Two circuit boards behind a robot joint's brake need a seat that also draws off 10 W. Distances run rearward from the brake's 75 mm ears, which have a 61.98 boss 1.5 high and M2.5 screw ways on a 68 circle at 45° per quadrant, and screw heads 4.7 across and 1.4 high on the same circle at 60°; brake parts 61.5 across reach 7.6 and code rings 56 across reach 10.4. The driver, 74 across, lies at 14.8 with screws on 68 at 60° and a 0.5 pad to be squeezed to 0.4, and its live power pins stand 1.2 below it at (±4, -25.5) and (±4, -30.5); the sensor board, 27.4 wide, lies at 11.7 along 0° with M2 screws at (32.2, ±11) and a flat cable at its rim. An 11.8 x 5.2 motor plug comes up at radius 34, 180°, leads at 90°, capacitors 6.6 across hang at (±9.7, -30.5), M2.5 cover screws pass on 68 at 30°, and a 20 mm tube runs through; 1,200 yearly.

Board heights and heat flow settle this piece. It is a cup turned from 6061, so wall and deck are one path for heat to the brake's ears and the housing.

- **Deck.** It is 2 thick, with its face at 14.4. The driver rests on four small seats at 14.8, so the pad is squeezed to 0.4. The underside is 2 clear of the code rings.
- **Sensor ledge.** It is milled at 11.7 from the same rear side, with two M2 threads, so both boards are set from one face.
- **Legs.** Four legs, 7.7 high and about 9 wide, leave the sides open for leads. A 62 bore centres them on the boss.
- **Screws.** The heads sink 3.1 deep, 0.6 below the driver. The cover's screws pass through 3.4 holes.
- **Windows.** Cut-outs with 2.2 corners pass the plug, leads, cable and capacitors, and keep the power pins off the deck. They are milled while the wall is whole, and the legs are cut last.

The carrier is deburred and anodised.

The part in build123d (millimetres):

```python
"""Board carrier."""

from math import cos, radians, sin
from build123d import *

EDGE = 0.3
SCREW, SCREW_HOLE, CAP_SINK = 2.5, 2.7, 5  # the module's usual screw, its hole, the counterbore of its cap head
QUARTERS = (0, 90, 180, 270)
RING_AT = 10
RING_L = 20.5
BRIM_T = 2.5
HOUSING_L = 25.5
HOUSING_AT = RING_AT + RING_L + BRIM_T
LINK_HOLE = 3.4
SPIGOT_L = 2.5
REAR_PCD = 68
LEG_ANGLES = [q + 45 for q in QUARTERS]
EAR_ANGLES = [q + 60 for q in QUARTERS]  # the brake body's screws and the driver's
COVER_ANGLES = [q + 30 for q in QUARTERS]
PHASE_ANGLE, LEAD_ANGLE = 180, 90  # ways of the phase leads, and of the brake and thermistor leads
HOUSING_BACK = HOUSING_L + SPIGOT_L
BRAKE_AT = HOUSING_AT + HOUSING_BACK
BRAKE_D = 62
EAR_T = 2
BAY_W = 8
CARRIER_AT = BRAKE_AT + EAR_T
CARRIER_D, CARRIER_L, CARRIER_BORE, DECK_T, LEG_L = 75, 14.8, 27, 2, 7.7
PAD_GAP = 0.4
LEG_GAP, BOSS_GAP, LEG_SINK_DEPTH = (59.5, 120.5), (71, 139), 3.1
READER_AT = 74.7
READER_W = 27.4
READER_SCREW = 2
READER_SCREWS = [(32.2, s * 11) for s in (1, -1)]
DRIVER_AT = CARRIER_AT + CARRIER_L
BOARD_NOTCH_AT = 34.5
FLAT_CABLE_WAY = 11
FLAT_CABLE_DEPTH = 2.5
NOTCH_WAY = 6
LEAD_WAY = 13
ELECTROLYTIC_D, ELECTROLYTIC_PLACES = 6.6, [(s * 9.7, -30.5) for s in (-1, 1)]  # two cans hang under the driver, beside the power sockets
CUTTER_R = 2.2  # inside corners of the carrier's windows
PHASE_SOCKET = (11.8, 5.2, 7)
PHASE_R = 34


def polar(r, angle):
    return r * cos(radians(angle)), r * sin(radians(angle))


def around(pcd, angles, z, front=False):
    """Places on a hole circle, facing the rear or the front."""
    return [Pos(*polar(pcd / 2, a), z) * Rot(180 * front, 0, 0) for a in angles]


def corners(profile):
    """A turned profile's corners (diameter, z) or (diameter, z, chamfer) as points (radius, z)."""
    points = [Vector(c[0] / 2, c[1]) for c in profile]
    out = []
    for k, (corner, point) in enumerate(zip(profile, points)):
        sides = (points[k - 1], points[(k + 1) % len(points)])
        out += [point + (side - point).normalized() * corner[2] for side in sides] if len(corner) > 2 else [point]
    return [(p.X, p.Y) for p in out]


def half_section(profile):
    with BuildSketch(Plane.XZ) as section:
        with BuildLine():
            Polyline(*corners(profile), close=True)
        make_face()
    return section.sketch


def bays(r, span, z, turns=QUARTERS):
    """Arcs of the bay's width, a quarter turn apart."""
    with BuildSketch(Plane.XY.offset(z)) as sketch:
        for q in turns:
            with BuildLine(mode=Mode.PRIVATE) as path:
                CenterArc((0, 0), r, q + span[0], span[1] - span[0])
            SlotArc(path.edge(), BAY_W)
    return sketch.sketch


def carrier_profile():
    deck = CARRIER_L - PAD_GAP
    return [(BRAKE_D, 0, EDGE), (CARRIER_D, 0, EDGE), (CARRIER_D, CARRIER_L), (BRAKE_D, CARRIER_L), (BRAKE_D, deck), (CARRIER_BORE, deck, EDGE),
            (CARRIER_BORE, deck - DECK_T, EDGE), (BRAKE_D, deck - DECK_T)]


def carrier_windows():
    """Centre, size and depth from the rear of each cut-out for a board, a socket or leads."""
    ledge, rim, through = DRIVER_AT - READER_AT, CARRIER_D / 2, CARRIER_L - LEG_L
    return {"reading board": ((rim / 2 + 4, 0), (rim + 2, READER_W + 1), ledge),
            "flat cable": ((rim - 3, 0), (14, FLAT_CABLE_WAY), ledge + FLAT_CABLE_DEPTH),
            "phase socket": (polar(PHASE_R + 2.5, PHASE_ANGLE), (PHASE_SOCKET[1] + 7, PHASE_SOCKET[0] + 2.2), through),
            "brake leads": (polar(BOARD_NOTCH_AT + NOTCH_WAY / 2, LEAD_ANGLE), (LEAD_WAY, NOTCH_WAY), through),
            "power contacts and capacitors": ((0, ELECTROLYTIC_PLACES[1][1] - 1), (2 * ELECTROLYTIC_PLACES[1][0] + ELECTROLYTIC_D + 1.2, 17), through)}


with BuildPart() as carrier:
    revolve(half_section(carrier_profile()), Axis.Z)
    extrude(bays(REAR_PCD / 2, LEG_GAP, 0), LEG_L, mode=Mode.SUBTRACT)  # leaves four legs
    extrude(bays(REAR_PCD / 2, BOSS_GAP, CARRIER_L), -PAD_GAP, mode=Mode.SUBTRACT)  # leaves four seats for the driver
    for centre, size, depth in carrier_windows().values():
        with BuildSketch(Plane.XY.offset(CARRIER_L)):
            with Locations(centre):
                RectangleRounded(*size, CUTTER_R)
        extrude(amount=-depth, mode=Mode.SUBTRACT)
    with Locations(around(REAR_PCD, LEG_ANGLES, CARRIER_L)):
        CounterBoreHole(SCREW_HOLE / 2, CAP_SINK / 2, LEG_SINK_DEPTH, CARRIER_L)
    with Locations(around(REAR_PCD, EAR_ANGLES, CARRIER_L)):
        Hole(SCREW / 2, CARRIER_L - LEG_L)
    with Locations(around(REAR_PCD, COVER_ANGLES, CARRIER_L)):
        Hole(LINK_HOLE / 2, CARRIER_L - LEG_L)
    with Locations([(x, y, CARRIER_L) for x, y in READER_SCREWS]):
        Hole(READER_SCREW / 2, CARRIER_L - LEG_L)

result = carrier.part
```
